Under the soft cap of a robot's thumb sits a hard core that hinges on the thumb. Please design it. Datum: the hinge axis; y to the back, z to the tip.

- Hinge: the thumb's fork is 12.4 mm wide inside, with a 3 mm pin. Its ends are rounded 4 mm about the axis. Two bronze bushes, 4.04 mm outside and 3.6 long, sit in your core and should do the rubbing.
- Link: 2 mm thick with an eye 4.4 mm across, in the middle plane, on a 2.5 mm pin, 10 mm long, at y -6.9, z 1.0. It comes from below and pulls with up to 67 N.
- Silicone cap: starts at z 6.8, where it is 18.8 mm wide and 16.8 deep, centred at y -2.7. It reaches up to about z 24, its socket will be moulded to suit you, and technicians must change it by hand without glue.

The pinching pad, at y -5.7, z 21.7, is pressed with 21 N. Indoor use, 200 a year.

Loads are small and the shape is awkward, with a slotted hinge below and a peg above. At 200 a year that suits powder-printed PA12. The link pin presses on its seats with 67 / (2.5 x 7.6) = 3.5 MPa, which nylon bears.

Printed holes are not round enough for presses. They are printed as pilots, then drilled and reamed in a jig: 3.95 mm for the bushes and 2.42 mm for the link's pin. Both are tight, because nylon gives.

The hinge tongue is 12.0 mm wide, which leaves 0.2 mm to the fork on each side. The bushes' bores have no shoulder: press the bushes in only until they stand 0.1 mm proud on each side, 12.2 mm over both, and the nylon never rubs. A 2.4 mm slot takes the link.

The cap stretches over a tapered peg, 13.2 x 11 mm at its foot and 12 mm long, which leaves 2.8 mm of silicone at the sides. A 0.5 mm bead round the peg holds the cap, yet lets it be peeled off. Below the peg, the neck flares out to support the cap's edge.

CAD program (FreeCAD, mm):

```python
"""Thumb tip."""

import math
import FreeCAD as App
import Part
from FreeCAD import Vector

LEAD_IN = 0.3  # chamfer at the mouths of bores
PRINT_GAP = 0.2  # a side, between a print and its neighbour
LINK_PIN_D = 2.5
BUSH_D = 4
NYLON_BUSH_SEAT, NYLON_PIN_SEAT = BUSH_D - 0.05, LINK_PIN_D - 0.08  # nylon needs the tighter press
LINK_T = 2
BOSS_R = 2.5
PEG_TAPER = 1
BEAD = 0.5
BEAD_AT = 3
THUMB_GAP = 12.4
THUMB_LEVER_ARM = (7, 82)
THUMB_TONGUE_W, THUMB_TONGUE_R, THUMB_NECK_Z, THUMB_CAP_Z = THUMB_GAP - 2 * PRINT_GAP, 4.6, 5.3, 6.8
THUMB_CAP_ROWS = ((THUMB_CAP_Z, -9.4, 9.4, -11.1, 5.7, 3), (12.8, -9.3, 9.3, -10.8, 5.1, 2.7), (17.8, -8.8, 8.8, -10.2, 4.1, 2.4))
THUMB_PEG, THUMB_PEG_Y, THUMB_PEG_L = (13.2, 11, 4.2), -2.9, 12


def polar(radius, angle, centre=(0, 0)):
    """The point at that angle from +Z towards -Y."""
    return centre[0] - radius * math.sin(math.radians(angle)), centre[1] + radius * math.cos(math.radians(angle))


THUMB_LEVER = polar(*THUMB_LEVER_ARM)


def across(point, x=0):
    """Turns Z along +X at a point of the side view."""
    return App.Placement(Vector(x, *point), App.Rotation(Vector(0, 1, 0), 90))


def inset(outline, by):
    wide, deep, radius = outline
    return wide - 2 * by, deep - 2 * by, radius - by


def contour(*circles):
    """The face inside a band laid anticlockwise round circles (u, v, radius): radius 0 is a corner, a negative one a hollow."""
    runs = []
    for (u0, v0, r0), (u1, v1, r1) in zip(circles, circles[1:] + circles[:1]):
        out = math.atan2(v1 - v0, u1 - u0) - math.acos((r0 - r1) / math.hypot(u1 - u0, v1 - v0))
        runs.append([Vector(0, u + r * math.cos(out), v + r * math.sin(out)) for u, v, r in ((u0, v0, r0), (u1, v1, r1))])
    edges = []
    for (start, end), (following, _), (u, v, r) in zip(runs, runs[1:] + runs[:1], circles[1:] + circles[:1]):
        edges.append(Part.LineSegment(start, end).toShape())
        if (following - end).Length > 1e-6:
            centre = Vector(0, u, v)
            middle = (end - centre) + (following - centre)
            middle.normalize()
            edges.append(Part.Arc(end, centre + middle * abs(r), following).toShape())
    return Part.Face(Part.Wire(edges))


def rounded_rectangle(wide, deep, radius, y, z):
    """A level outline with round corners, centred on (0, y, z)."""
    u, v = wide / 2 - radius, deep / 2 - radius
    arcs = []
    for cu, cv, angle in ((u, v, 0), (-u, v, 90), (-u, -v, 180), (u, -v, 270)):
        turns = [math.radians(angle + step) for step in (0, 45, 90)]
        arcs.append([Vector(cu + radius * math.cos(a), y + cv + radius * math.sin(a), z) for a in turns])
    edges = []
    for arc, following in zip(arcs, arcs[1:] + arcs[:1]):
        edges.append(Part.Arc(*arc).toShape())
        edges.append(Part.LineSegment(arc[2], following[0]).toShape())
    return Part.Wire(edges)


def round_body(*steps):
    """A solid turned about Z through (diameter, z) points."""
    points = [Vector(0, 0, steps[0][1])] + [Vector(d / 2, 0, z) for d, z in steps] + [Vector(0, 0, steps[-1][1])]
    profile = Part.Face(Part.makePolygon(points + points[:1]))
    return profile.revolve(Vector(0, 0, 0), Vector(0, 0, 1), 360)


def pin_hole(d, length, lead=LEAD_IN):
    """A through hole with a lead-in at each end, about its middle."""
    return round_body((d + 2 * lead, -length / 2), (d, lead - length / 2), (d, length / 2 - lead), (d + 2 * lead, length / 2))


def cap_peg(outline, y, z, length):
    """The peg that a soft cap is stretched over, with the bead that holds it."""
    levels = ((0, 0), (BEAD_AT, 0), (BEAD_AT, -BEAD), (BEAD_AT + 1, -BEAD), (BEAD_AT + 2.5, 0), (length - 1, PEG_TAPER), (length, PEG_TAPER + 1))
    foot, head = [
        Part.makeLoft([rounded_rectangle(*inset(outline, by), y, z + rise) for rise, by in run], True, True)
        for run in (levels[:2], levels[2:])
    ]
    return foot.fuse(head).removeSplitter()


stock = 0  # what a print leaves in the diameter of the bores for drill and reamer; 0 draws them finished
rows = THUMB_CAP_ROWS
width = THUMB_TONGUE_W
radius = THUMB_TONGUE_R
neck = THUMB_NECK_Z
lever = THUMB_LEVER
peg = cap_peg(THUMB_PEG, THUMB_PEG_Y, THUMB_CAP_Z, THUMB_PEG_L)

z, x0, x1, y0, y1, _ = rows[0]
front, back = min(lever[0] - BOSS_R, y0 + 1), min(radius, y1 - 0.6)
side = contour((0, 0, radius), (back, neck, 0), (front, neck, 0), (front + BOSS_R, lever[1] - 0.5, BOSS_R))
tongue = side.translated(Vector(-width / 2, 0, 0)).extrude(Vector(width, 0, 0))
flare = Part.makeLoft([
    rounded_rectangle(width, back - front, 1, (front + back) / 2, neck),
    rounded_rectangle(x1 - x0 - 0.6, y1 - y0 - 0.4, 5.4, (y0 + y1) / 2, z),
], True)
core = tongue.fuse(flare).fuse(peg).removeSplitter()

# slot for the link
half_slot = LINK_T / 2 + PRINT_GAP
outline = [(-width, -width), (width, -width), (width, 2), (0, 3), (lever[0] + 3, lever[1] + BOSS_R), (-width, lever[1] + BOSS_R)]
points = [Vector(-half_slot, y, z) for y, z in outline]
slot = Part.Face(Part.makePolygon(points + points[:1])).extrude(Vector(2 * half_slot, 0, 0))
core = core.cut(slot)

for point, d in (((0, 0), NYLON_BUSH_SEAT), (lever, NYLON_PIN_SEAT)):
    hole = pin_hole(d - stock, width, LEAD_IN + stock / 2)
    core = core.cut(hole.transformed(across(point).toMatrix()))

result = core
Part.show(result)
```
